Please design the housing of a power module, 100,000 a year. Heights are from the heat sink; the plan datum is midway between two M4 screws, 39.5 mm apart.

Below lies a 79 x 56 mm ceramic, top at 0.68 mm, with copper to 0.98 mm. Bond wires reach 2.6 mm, and gel is poured to 4 mm. The customer's board rests on the housing at 16 mm and must fit one way only.

The pin table places 54 strip springs in a 69.66 x 50.6 mm field, centred 0.75 mm along +x, with pitches of 3.65 and 3.2 mm. Each spring is 3.52 mm long and 2.05 wide. Its top run must be held down at 14.4 mm, while its 2.4 mm long head passes upward.

Lid sleeves, 6.3 mm across, surround the screws to 3.4 mm below the board. The 5 kN clamping load must reach the copper, never the bare ceramic. The sink reaches 90 °C. Moulds have no hot tips.

The load has to go through the plastic to the copper, so 21 fingers end at 0.98 mm. Their 340 mm² or so puts 5 kN at a mean of 15 MPa. The rim stops at 0.3 mm and never lands on the sink, and the screw tubes end 0.4 mm above the ceramic.

I mould it in PBT-GF30 V0. Each spring gets a drafted shaft, 3.85 x 2.35 mm at its foot. The shaft is longer than the mouth above it, which leaves a 1 mm ledge at 14.4 mm over the top run. Neighbouring columns stand back to back, because shafts facing the same way would overlap on the 3.65 mm pitch. This leaves 0.85 mm between the shafts. The spring guides end at 3 mm, clear of the wires and 1 mm into the gel.

Crowns with 6.7 mm bores take the sleeves and centre the board, and a corner peg sets its direction. Gel enters by two holes, and five vents help the air out. The sprue is drilled off inside a dimple, below the board.

The model, in FreeCAD:

```python
"""Housing. Z = 0 is the heat sink; X = 0 is the middle of the spring field, 0.75 mm along +x from the midpoint of the screws."""

import math
import FreeCAD as App
import Part
from FreeCAD import Vector

LENGTH, WIDTH, HEIGHT, MIDDLE = 82, 59, 16, -0.75
SCREW_PITCH = 39.5
SCREW_PAIR = [(-SCREW_PITCH / 2, 0), (SCREW_PITCH / 2, 0)]
SCREWS = [(MIDDLE + x, y) for x, y in SCREW_PAIR]
PITCH_X, PITCH_Y, EDGE_X, EDGE_Y, BACK_Y = 3.65, 3.2, 34.83, 25.3, 22.1
PHASES = [(-21.23, -15.7, 2, 4), (-0.7, -15.02, 2, 4), (17.17, -15.39, 2, 4)]
PLUS = [(-EDGE_X, -EDGE_Y, 2, 3), (-21.23, -EDGE_Y, 2, 1)]
MINUS = [(-EDGE_X, BACK_Y, 2, 2), (-20.33, BACK_Y, 2, 2)]
GATES = [(-EDGE_X, 3.1), (-3.68, EDGE_Y), (-3.26, -1), (11.72, EDGE_Y), (EDGE_X, -EDGE_Y), (27.13, EDGE_Y)]
EMITTERS = [(-EDGE_X, 6.3), (-20.33, 18.9), (-3.26, 2.2), (-3.68, BACK_Y), (EDGE_X, -6.4), (11.72, BACK_Y)]
SENSE = [(EDGE_X, 6.4), (EDGE_X, 15.7)]
EMPTY = [(-EDGE_X, -15.7, 2, 1), (-EDGE_X, -9.5, 2, 2), (-EDGE_X, 9.5, 2, 1), (PITCH_X - EDGE_X, 6.3, 1, 1),
         (-21.23, -BACK_Y, 2, 1), (-20.33, 15.7, 1, 1), (-13.8, 8.7, 2, 2), (-3.26 - PITCH_X, -1, 1, 2),
         (-0.7, -EDGE_Y, 1, 1), (4, BACK_Y, 1, 2), (13.2, 3.9, 1, 1), (17.9, -EDGE_Y, 1, 1), (19.4, BACK_Y, 1, 2),
         (27.13, -EDGE_Y, 1, 2), (27.13, BACK_Y, 1, 1), (EDGE_X, -3.2, 1, 3), (EDGE_X, 18.9, 1, 3)]


def spots(groups):
    return [(x + i * PITCH_X, y + j * PITCH_Y) for x, y, columns, rows in groups for i in range(columns) for j in range(rows)]


TURNED = [x for x, *_ in PHASES + PLUS + MINUS]
CONTACTS = spots(PHASES + PLUS + MINUS) + GATES + EMITTERS + SENSE
COPPER = 0.3
CERAMIC = 0.38
CERAMIC_L = 79
CERAMIC_W = 56
CERAMIC_TOP = COPPER + CERAMIC
COPPER_TOP = CERAMIC_TOP + COPPER
RIM_Z, CORNER_R, EDGE_R, DRAFT, PIN_DRAFT = 0.3, 1.5, 0.4, 1.5, 0.5
MOUTH, SLOT_Z = (2.95, 2.45), 11
SLOTS = [(-26.2, -15.8, 2.1, 21.6), (10, -10.5, 2.1, 12.5), (28, -6, 2.1, 8.4), (-4.8, -9.8, 1.8, 12.7),
         (-25.75, 23.7, 4.4, 5.2), (-17, 13.6, 1.8, 7.6), (-10, 5.3, 9.8, 2.1)]  # x, y, length, width
FILLERS, FILLER_D = [(6, 15.9), (31.2, -15.3)], 6
VENTS, VENT_D = [(-33, 15.8), (-33, -1.6), (-33, -12.6), (-21.2, -18.9), (27.1, 15.8)], 2
DIMPLE_AT, DIMPLE_D, DIMPLE_DEPTH, SCAR_D, SCAR_DEPTH = (3.8, 0), 7, 0.3, 3, 0.6
PEG_AT, PEG_D, PEG_H = (-39.3, 27.2), 2.4, 4.2
BORE, CROWN_D, CROWN_H, TEETH, SCALLOP_R, SCALLOP_DEPTH, RIB_R = 6.7, 8.5, 2.4, 8, 1.1, 0.9, (0.7, 0.35)
LEAD_IN, LEAD_IN_ANGLE = 0.4, 35  # in each crown and on each sleeve of the lid
WALL, DECK, INSIDE_R, SLOT_WALL, GLUE_GAP, GLUE_BED = 2.4, 2.4, 0.6, 1.2, 0.2, 0.4
ROOM, REBATE = (LENGTH - 2 * WALL, WIDTH - 2 * WALL), (CERAMIC_L + 2 * GLUE_GAP, CERAMIC_W + 2 * GLUE_GAP)
SHAFT, GUIDE, GUIDE_Z, THROAT_DRAFT = (3.85, 2.35), (5.8, 4.7), 3, 4  # the guides dip into the gel and end above the wires
EMPTY_SHAFT, EMPTY_GUIDE = (2.8, 2.35), (6, 4.7)
TUBE_D, TUBE_FOOT_D, TUBE_HOLE, BORE_FLOOR, RIB_Z = 10.6, 8, 4.6, 6.2, 5
FINGERS = [(-27.8, -1.4, 7.8, 3.2), (-26.8, 3.2, 8.8, 3.4), (-24.7, -4.8, 2.2, 4.8), (-28.2, 5.8, 2.4, 3.2),
           (-13, -0.6, 7.6, 2.8), (-13.6, 3.4, 8.8, 2.8), (-15.7, -3, 3.2, 3.2), (-6, 5.1, 3.6, 2.8),
           (10.4, -2.9, 9.9, 3.2), (9.5, 1.5, 12.8, 3), (27, 2.3, 10.4, 3.2), (27, -2.3, 10.4, 3.2), (28.2, -6.6, 9.2, 2.8),
           (-26.9, -21.7, 3, 7.8), (-0.4, -20.2, 10, 3), (22.5, -24.4, 5, 2.2),
           (-26.9, 22.8, 3, 5.6), (-8.3, 21.7, 5.4, 2.6), (0.4, 21.6, 3, 2.8), (15.8, 22, 3, 3.2), (22.4, 22.9, 3, 5)]
RIBS = [(-26.3, -11, 1.4, 17), (-27.7, 15, 1.4, 25), (-2, 12, 1.4, 17), (1.1, -18, 1.4, 3), (24.3, 15.2, 1.4, 24.4),
        (24, -20, 1.4, 8)]
DECK_Z = HEIGHT - DECK
STROKE = 0.9
HEAD_R = 1.1
FOOT_R = 1.15
FOLD_R = 0.6
REACH = 2.2
NECK = 0.8
SHAFT_SHIFT = (REACH - FOOT_R) / 2
SHAFTS = [(x - SHAFT_SHIFT if x in TURNED else x + SHAFT_SHIFT, y) for x, y in CONTACTS]
LEDGE_Z = HEIGHT + STROKE - HEAD_R - NECK - FOLD_R


def drafted(size, root, tip, angle=PIN_DRAFT):
    """A round (one size) or oblong (two sizes) post that narrows from the height of its root to that of its tip."""
    height = abs(tip - root)
    inset = height * math.tan(math.radians(angle))
    up = 1 if tip > root else -1
    if not isinstance(size, tuple):
        return Part.makeCone(size / 2, size / 2 - inset, height, Vector(0, 0, root), Vector(0, 0, up))
    x, y = size[0] / 2, size[1] / 2
    post = Part.makeWedge(-x, 0, -y, inset - y, inset - x, x, height, y, y - inset, x - inset)
    return post.rotated(Vector(0, 0, 0), Vector(1, 0, 0), 90 * up).translated(Vector(0, 0, root))


def placed(shape, places):
    """Copies of a shape, one at each x, y."""
    return [shape.translated(Vector(x, y, 0)) for x, y in places]


def rounded(length, width, radius, z):
    """The outline of a rectangle with round corners."""
    x, y = length / 2 - radius, width / 2 - radius
    arcs = [Part.makeCircle(radius, Vector(cx, cy, z), Vector(0, 0, 1), 90 * i, 90 * i + 90)
            for i, (cx, cy) in enumerate([(x, y), (-x, y), (-x, -y), (x, -y)])]
    edges = []
    for i, arc in enumerate(arcs):
        following = arcs[(i + 1) % 4]
        edges += [arc, Part.makeLine(arc.Vertexes[-1].Point, following.Vertexes[0].Point)]
    return Part.Wire(edges)


# Crown
ribs, scallops = [], []
for i in range(TEETH):
    rib = Part.makeCone(*RIB_R, CROWN_H, Vector(CROWN_D / 2 - RIB_R[1], 0, 0))
    ribs.append(rib.rotated(Vector(0, 0, 0), Vector(0, 0, 1), (i + 0.5) * 360 / TEETH))
    scallop = Part.makeCylinder(SCALLOP_R, BORE / 2, Vector(BORE / 4, 0, CROWN_H - SCALLOP_DEPTH + SCALLOP_R), Vector(1, 0, 0))
    scallops.append(scallop.rotated(Vector(0, 0, 0), Vector(0, 0, 1), i * 360 / TEETH))
crown = drafted(CROWN_D, 0, CROWN_H, DRAFT).fuse(ribs).removeSplitter().cut(scallops)

# Room
room = drafted(ROOM, RIM_Z, DECK_Z)
room = room.makeFillet(INSIDE_R, [e for e in room.Edges if e.BoundBox.ZMax > DECK_Z - 0.1])

# Shell, with a rebate for the ceramic
inset = (HEIGHT - RIM_Z) * math.tan(math.radians(DRAFT))
housing = Part.makeLoft([rounded(LENGTH, WIDTH, CORNER_R, RIM_Z),
                         rounded(LENGTH - 2 * inset, WIDTH - 2 * inset, CORNER_R - inset, HEIGHT)], True, True)
housing = housing.makeFillet(EDGE_R, [e for e in housing.Edges if e.BoundBox.ZMin > HEIGHT - 0.1])
rebate = Part.makeBox(*REBATE, CERAMIC_TOP + GLUE_BED, Vector(-REBATE[0] / 2, -REBATE[1] / 2, 0))
housing = housing.cut([room, rebate]).translated(Vector(MIDDLE, 0, 0))

# Slot walls, ribs, and the fingers that press the substrate, cut back round the screws
for blocks, wall, end in ((SLOTS, SLOT_WALL, SLOT_Z - SLOT_WALL), (RIBS, 0, RIB_Z), (FINGERS, 0, COPPER_TOP)):
    posts = [drafted((length + 2 * wall, width + 2 * wall), DECK_Z, end).translated(Vector(x, y, 0))
             for x, y, length, width in blocks]
    housing = housing.fuse(posts).removeSplitter()
housing = housing.cut(placed(drafted(TUBE_D, COPPER_TOP, GUIDE_Z), SCREWS))

# Screw tubes, whose feet stop above the ceramic, with room for a ring of adhesive, and bear no load; crowns and peg locate the user's board
housing = housing.fuse(placed(drafted(TUBE_D, DECK_Z, GUIDE_Z), SCREWS)).removeSplitter()
housing = housing.fuse(placed(drafted(TUBE_FOOT_D, GUIDE_Z, CERAMIC_TOP + GLUE_BED), SCREWS)).removeSplitter()
peg = drafted(PEG_D, HEIGHT, HEIGHT + PEG_H, DRAFT)
peg = peg.makeFillet(PEG_D / 3, [e for e in peg.Edges if e.BoundBox.ZMin > HEIGHT + PEG_H - 0.1])
crowns = placed(crown.translated(Vector(0, 0, HEIGHT)), SCREWS)
housing = housing.fuse(crowns + placed(peg, [PEG_AT])).removeSplitter()

# Each spring has a shaft of its own, longer than its mouth: the step between them is the ledge that holds it down
for places, size, end in ((spots(EMPTY), EMPTY_GUIDE, SLOT_Z - SLOT_WALL), (SHAFTS, GUIDE, GUIDE_Z)):
    housing = housing.fuse(placed(drafted(size, LEDGE_Z, end), places)).removeSplitter()
for places, size, end in ((spots(EMPTY), EMPTY_SHAFT, CERAMIC_TOP), (SHAFTS, SHAFT, GUIDE_Z)):
    housing = housing.cut(placed(drafted(size, end, LEDGE_Z), places))
housing = housing.cut(placed(drafted(MOUTH, HEIGHT, LEDGE_Z, THROAT_DRAFT), spots(EMPTY) + CONTACTS))

# Screw bores, creepage slots, filling holes, vents and the gate's dimple
housing = housing.cut(placed(drafted(BORE, HEIGHT + CROWN_H, BORE_FLOOR), SCREWS))
housing = housing.cut(placed(drafted(BORE + 2 * LEAD_IN, HEIGHT + CROWN_H, HEIGHT, LEAD_IN_ANGLE), SCREWS))
housing = housing.cut(placed(drafted(TUBE_HOLE, BORE_FLOOR, CERAMIC_TOP), SCREWS))
holes = [drafted((length, width), HEIGHT, SLOT_Z, DRAFT).translated(Vector(x, y, 0)) for x, y, length, width in SLOTS]
for places, d in ((FILLERS, FILLER_D), (VENTS, VENT_D)):
    holes += placed(drafted(d, HEIGHT, DECK_Z), places)
holes.append(Part.makeCylinder(DIMPLE_D / 2, DIMPLE_DEPTH, Vector(*DIMPLE_AT, HEIGHT - DIMPLE_DEPTH)))
holes.append(Part.makeCylinder(SCAR_D / 2, SCAR_DEPTH, Vector(*DIMPLE_AT, HEIGHT - SCAR_DEPTH)))
housing = housing.cut(holes).removeSplitter()

result = housing
Part.show(result)
```
